In an air-cooled vacuum pump, one ball bearing fixes the rotor's position along its axis. This part holds that bearing's outer race home in its iron hub.

- Hub: end face 94 mm across, with three M6 threads, 14 mm deep, evenly spaced on a 39 mm radius.
- Bearing: outer race 62 mm outside and 42.2 mm inside. It stands 0.2 mm proud of the hub's face and must be clamped without play.
- Turning parts: a 39 mm nose passes through the middle, and a 50 mm boss starts 12 mm beyond the bearing's face. Neither may be touched.
- Axial load: up to 250 N, the rotor set's weight if the pump is stood on end.
- Cooling air from the workshop flows past, and the bearing may reach 135 °C.
- 2,000 a year.

The job is a flat ring that presses on the race before it reaches the hub. The race stands 0.2 mm proud, so a plain flat face does this without a machined step.

I cut it by laser from 4 mm S235 sheet, tumble the edges and zinc-plate it against damp air. The 54 mm bore covers the outer 4 mm of the race all round, and clears both the 39 mm nose and the 50 mm boss. The outside is 96 mm, 1 mm past the hub's edge, which leaves 5.7 mm of steel outside each screw hole.

The three holes are 6.6 mm for M6. With 16 mm screws, a 4 mm ring leaves nearly 12 mm in the thread, short of the bottom of the 14 mm holes. The 250 N load is small for three M6 screws.

CAD program (build123d, mm):

```python
"""Clamp ring."""

from math import cos, radians, sin
from build123d import *

CLEAR = {5: 5.5, 6: 6.6, 8: 9}
HUB_D = 94
SEAL_OUT = 52
CAP_SCREW_R = 39
RING_T = 4


def ring(radius, count, start=0):
    return [(radius * cos(radians(start + i * 360 / count)), radius * sin(radians(start + i * 360 / count))) for i in range(count)]


def on(frame, points, z=0):
    return [frame * Pos(x, y, z) for x, y in points]


def turned(*points):
    with BuildPart() as solid:
        with BuildSketch(Plane.XZ):
            Polygon(*points, align=None)
        revolve(axis=Axis.Z)
    return solid.part


def tube(inside, outside, z0, z1):
    return turned((inside / 2, z0), (outside / 2, z0), (outside / 2, z1), (inside / 2, z1))


def put(solid, places, mode=Mode.ADD):
    add([place * solid for place in places], mode=mode)


def bore(places, d, depth):
    put(tube(0, d, -depth, 0), places, Mode.SUBTRACT)


HERE = Location()
CAP_SCREWS = ring(CAP_SCREW_R, 3, 30)

with BuildPart() as clamp:
    add(tube(SEAL_OUT + 2, HUB_D + 2, 0, RING_T))
    bore(on(HERE, CAP_SCREWS, RING_T), CLEAR[6], RING_T)

result = clamp.part
```
